Needed: the piece that takes a servo motor's shaft and drives the floating cam of a strain wave gear. Measure from its motor end.
- Shaft: 8 mm, 3 x 3 mm key. The hub must not creep under 80 N of thrust, and a fitter must be able to pull it off.
- Cam: 16 mm bore from 7.8 to 13.6 mm. It must float 0.08 mm each way. Its motor side has a pocket 22 mm across from 5.6 to 7.8 mm.
- A 14 x 20 x 1 mm washer and a 14 mm circlip in that pocket keep the cam on.
- Coupling disc, round the hub between cam and flange: 17 mm bore, face at 16.05 mm, with two opposite lugs 4.48 mm wide and 1.8 mm high, between radii of 9.8 and 12.8 mm.
- Screw heads of the output start at 19.8 mm.
- Torque about 1 N m at peak, 2,000 rpm, almost no play at the lugs.
- 3,000 a year.

One newton metre is a light load, so plain C45 does, turned and reamed from bar. What matters is fit.

The journal is 15.84 mm in a 16 mm bore, which gives the cam its 0.08 mm of float. It steps down to 14 mm at 7.75 mm, where the washer rests and leaves 0.05 mm of end play. The circlip groove sits just below. The keyway, 9.4 mm across, leaves 1.1 mm of metal between its corners and that groove.

At the far end a flange 25 mm across and 2.4 mm thick carries two slots 4.5 mm wide. Their inner corners have a 1.6 mm radius that ends at 9.8 mm from the centre, so each lug runs only on straight, ground walls. The flange ends at 18.5 mm, 1.3 mm clear of the screw heads.

Two M3 holes lie outside the cam at 2.5 mm, and one set screw there holds the thrust. Three M2 threads in the end face take a puller plate.

CAD program (CadQuery, mm):

```python
"""Hub. Takes the motor's shaft and drives the slider; keyway on +x. Origin: its end toward the motor."""

import math
import cadquery as cq

EDGE = 0.4  # chamfer on edges that a hand meets
SEAM_EDGE = 0.3  # chamfer at the seams and on pilots
FINE_EDGE = 0.2
CORNER_R = 0.2  # inside corners
PITCH = {2: 0.4, 3: 0.5, 4: 0.7}  # metric coarse threads
TAP_LEAD, TAP_ROOM = 2.5, 2  # pitches by which the tap goes past the full thread, and the drill past the tap
DRILL_POINT = 140
CAM_L = 8
CAM_RECESS_DEPTH = 2.2
FLOAT_BORE, FLOAT = 16, 0.08  # the cam floats each way by this, for a motor shaft that runs out by 0.03
JOURNAL_D = FLOAT_BORE - 2 * FLOAT
SLOT_W = 4.5
END_PLAY = 0.05  # at each of the three faces that slide
SLIDER_T = 2.4
HUB_SLOT_FROM, HUB_SLOT_R = 8.2, 1.6
HUB_D, HUB_PROUD = 14, 5.6
HUB_L = 18.5
SHAFT_D, KEY_W, KEY_ACROSS = 8, 3, 9.4  # bore 8 H7, for the motor's shaft and its DIN 6885 key 3 x 3
SET_M, SET_Z, SET_ANGLES = 3, 2.5, (180, 270)  # from the keyway
HUB_FLANGE_D, HUB_FLANGE_T = 25, HUB_L - HUB_PROUD - CAM_L - SLIDER_T - 2 * END_PLAY
JOURNAL_Z = HUB_PROUD + CAM_RECESS_DEPTH - END_PLAY
WASHER_T = 1
WASHER_Z = JOURNAL_Z - WASHER_T
CLIP_GROOVE_D = 13.4
CLIP_GROOVE_W = 1.1
END_PCD, END_N, END_M = 12, 3, 2  # for a plate that pulls the hub off the shaft
END_START, END_THREAD = 60, 3


def polar(radius, angle):
    return radius * math.cos(math.radians(angle)), radius * math.sin(math.radians(angle))


def tap_depths(m, thread):
    """How deep tap and drill go for that length of full thread."""
    return thread + TAP_LEAD * PITCH[m], thread + (TAP_LEAD + TAP_ROOM) * PITCH[m]


def blind(m, thread):
    """The room of a tapped hole that runs down from z = 0: chamfer, thread, the tap drill's end, and its point."""
    tapped, drilled = tap_depths(m, thread)
    core = m - PITCH[m]
    point = core / 2 / math.tan(math.radians(DRILL_POINT / 2))
    return (
        cq.Workplane("XZ")
        .polyline([
            (0, 0),
            (m / 2 + FINE_EDGE, 0),
            (m / 2, -FINE_EDGE),
            (m / 2, -tapped),
            (core / 2, -tapped),
            (core / 2, -drilled),
            (0, -drilled - point),
        ])
        .close()
        .revolve(360, (0, 0), (0, 1))
    )


end_hole = blind(END_M, END_THREAD)
flange_z = HUB_L - HUB_FLANGE_T

hub = (
    cq.Workplane("XZ")
    .moveTo(SHAFT_D / 2 + SEAM_EDGE, 0)
    .lineTo(HUB_D / 2 - EDGE, 0)
    .lineTo(HUB_D / 2, EDGE)
    .lineTo(HUB_D / 2, WASHER_Z - CLIP_GROOVE_W)
    .lineTo(CLIP_GROOVE_D / 2, WASHER_Z - CLIP_GROOVE_W)
    .lineTo(CLIP_GROOVE_D / 2, WASHER_Z)
    .lineTo(HUB_D / 2, WASHER_Z)
    .lineTo(HUB_D / 2, JOURNAL_Z)
    .lineTo(JOURNAL_D / 2 - SEAM_EDGE, JOURNAL_Z)
    .lineTo(JOURNAL_D / 2, JOURNAL_Z + SEAM_EDGE)
    .lineTo(JOURNAL_D / 2, flange_z - CORNER_R)
    .tangentArcPoint((CORNER_R, CORNER_R), relative=True)
    .lineTo(HUB_FLANGE_D / 2 - FINE_EDGE, flange_z)
    .lineTo(HUB_FLANGE_D / 2, flange_z + FINE_EDGE)
    .lineTo(HUB_FLANGE_D / 2, HUB_L - EDGE)
    .lineTo(HUB_FLANGE_D / 2 - EDGE, HUB_L)
    .lineTo(SHAFT_D / 2 + SEAM_EDGE, HUB_L)
    .lineTo(SHAFT_D / 2, HUB_L - SEAM_EDGE)
    .lineTo(SHAFT_D / 2, SEAM_EDGE)
    .close()
    .revolve(360, (0, 0), (0, 1))
)

keyway = cq.Workplane("XY").box(KEY_ACROSS - SHAFT_D / 2, KEY_W, HUB_L, centered=(False, True, False))
hub = hub.cut(keyway)

slot = (
    cq.Workplane("XY")
    .box(SLOT_W, HUB_FLANGE_D / 2, HUB_FLANGE_T, centered=(True, False, False))
    .edges("|Z")
    .fillet(HUB_SLOT_R)
    .translate((0, HUB_SLOT_FROM, flange_z))
)
hub = hub.cut(slot).cut(slot.rotate((0, 0, 0), (0, 0, 1), 180))

for angle in SET_ANGLES:
    plane = cq.Plane(origin=(*polar(HUB_D / 2, angle), SET_Z), xDir=(0, 0, 1), normal=(*polar(1, angle), 0))
    hub = hub.copyWorkplane(cq.Workplane(plane)).cskHole(SET_M, SET_M + 2 * SEAM_EDGE, 90, depth=HUB_D / 2)

for i in range(END_N):
    hub = hub.cut(end_hole.translate((*polar(END_PCD / 2, END_START + i * 360 / END_N), HUB_L)))

result = hub
```
